This is the front half of a 1000 × 52 mm housing for a rack power strip. Datum: cord end, middle of the face; x along, y across.

- Six outlet modules at x = 144, 265, 386, 671, 792 and 913, y = 1.5. Their flanges (110 × 42) rest on the face. Below these they measure 106 × 38.6, with R6.5 corners at the +x end and only 34 wide at the other. They must go in one way only.
- A channel, 48.4 wide inside, meets the cover 13 below the face. Its M3 clearance holes are 19.5 below the face, on both sides, at x = 20, 150, 210, 430, 790, 850 and 980.
- End caps take flush M3 screws at x = 8 and 992, y = 0; countersinks 6.6 wide, holes 3.4.
- Clinch nut, hole 8.7, at (30, -12); earth stud, hole 4, at (62, 10).
- 60 N on any module, either way.
- 20,000 a year; the drums don't take this length.

The section is constant and the windows are cut afterwards, so I extrude it in aluminium 6063-T6, saw it and rout the face. The wall is 1.8 mm because the M3 countersinks are 1.6 deep.

Two lips run inside the channel, 48.1 over their outsides, which leaves 0.15 play each side. They are 3 mm thick, so the side screws get more than five turns of M3 thread without nuts. Their inner faces stand at least 0.25 clear of the modules on the near side.

The windows are 106.5 × 39, with 0.25 and 0.2 mm clearance for the coat and the router. Their corners are R9 at one end and R6 at the other. A module turned round brings its R6.5 corners to the R9 end and won't enter.

The sawn ends get a 0.3 mm chamfer on the router, since the piece can't be tumbled. Powder coat covers the outside and the back of the face; threads, countersinks and earth points are masked.

The part in CadQuery (millimetres):

```python
"""Cover."""

import cadquery as cq

LENGTH = 1000
WIDTH = 52
SEAM = 13
FACE_R = 1
WALL, ROOT_R, TIP_R, EDGE_BREAK = 1.8, 0.5, 0.4, 0.3
LIP_T, LIP_FROM, LIP_TO, LIP_R, PLAY = 3, 11, 26, 1, 0.15  # the cover's lips lie inside the channel
INSIDE = WIDTH / 2 - WALL
LIP_OUT = INSIDE - PLAY
LIP_IN = LIP_OUT - LIP_T
SIDE_SCREW_X, SIDE_SCREW_Z = (20, 150, 210, 430, 790, 850, 980), -19.5
CAP_SCREW_IN = 8
CAP_SCREW_X = (CAP_SCREW_IN, LENGTH - CAP_SCREW_IN)
M3 = 3
M3_CLEAR = 3.4
M3_SINK = 6.6
BOND_AT, CLINCH_M6 = (30, -12), 8.7  # rack earth screw, for a 6 mm ring terminal
STUD_AT = (62, 10)
STUD_D = 4
MODULE_Y = 1.5
MODULE_PITCH = 121
MODULE_X = [first + k * MODULE_PITCH for first in (144, 671) for k in range(3)]
WINDOW_L, WINDOW_W, WINDOW_R = 106.5, 39, (9, 6)  # unlike corners let a module in one way only


def mirrored(half):
    return half + [(-y, z, r) for y, z, r in reversed(half)]


COVER_SECTION = mirrored([(WIDTH / 2, 0, FACE_R), (WIDTH / 2, -SEAM, TIP_R), (LIP_OUT, -SEAM, 0), (LIP_OUT, -LIP_TO, LIP_R),
                          (LIP_IN, -LIP_TO, LIP_R), (LIP_IN, -LIP_FROM, ROOT_R), (INSIDE, -LIP_FROM, ROOT_R), (INSIDE, -WALL, ROOT_R)])


def rounded(corners):
    """A sketch through (x, y, radius) corners."""
    outline = cq.Sketch().polygon([c[:2] for c in corners + corners[:1]])
    for x, y, r in corners:
        if r:
            outline = outline.vertices(cq.selectors.NearestToPointSelector((x, y, 0))).fillet(r).reset()
    return outline


def symmetric(half):
    """A sketch through these corners on the +y side, left to right, and their mirror images."""
    return rounded([(x, -y, r) for x, y, r in half] + half[::-1])


cover = (
    cq.Workplane("YZ")
    .placeSketch(rounded(COVER_SECTION))
    .extrude(LENGTH)
    .faces("<X or >X")
    .edges()
    .chamfer(EDGE_BREAK)
)

window = (
    cq.Workplane("XY")
    .placeSketch(symmetric([(-WINDOW_L / 2, WINDOW_W / 2, WINDOW_R[0]), (WINDOW_L / 2, WINDOW_W / 2, WINDOW_R[1])]))
    .extrude(-WALL)
)
for x in MODULE_X:
    cover = cover.cut(window.translate((x, MODULE_Y, 0)))

cover = (
    cover.copyWorkplane(cq.Workplane("XY"))
    .pushPoints([BOND_AT])
    .hole(CLINCH_M6, WALL)
    .copyWorkplane(cq.Workplane("XY"))
    .pushPoints([STUD_AT])
    .hole(STUD_D, WALL)
    .copyWorkplane(cq.Workplane("XY"))
    .pushPoints([(x, 0) for x in CAP_SCREW_X])
    .cskHole(M3_CLEAR, M3_SINK, 90, WALL)
)

# each side screw line runs through both lips
cover = (
    cover.copyWorkplane(cq.Workplane("XZ", origin=(0, -LIP_OUT, 0)))
    .pushPoints([(x, SIDE_SCREW_Z) for x in SIDE_SCREW_X])
    .hole(M3, 2 * LIP_OUT)
)

result = cover
```
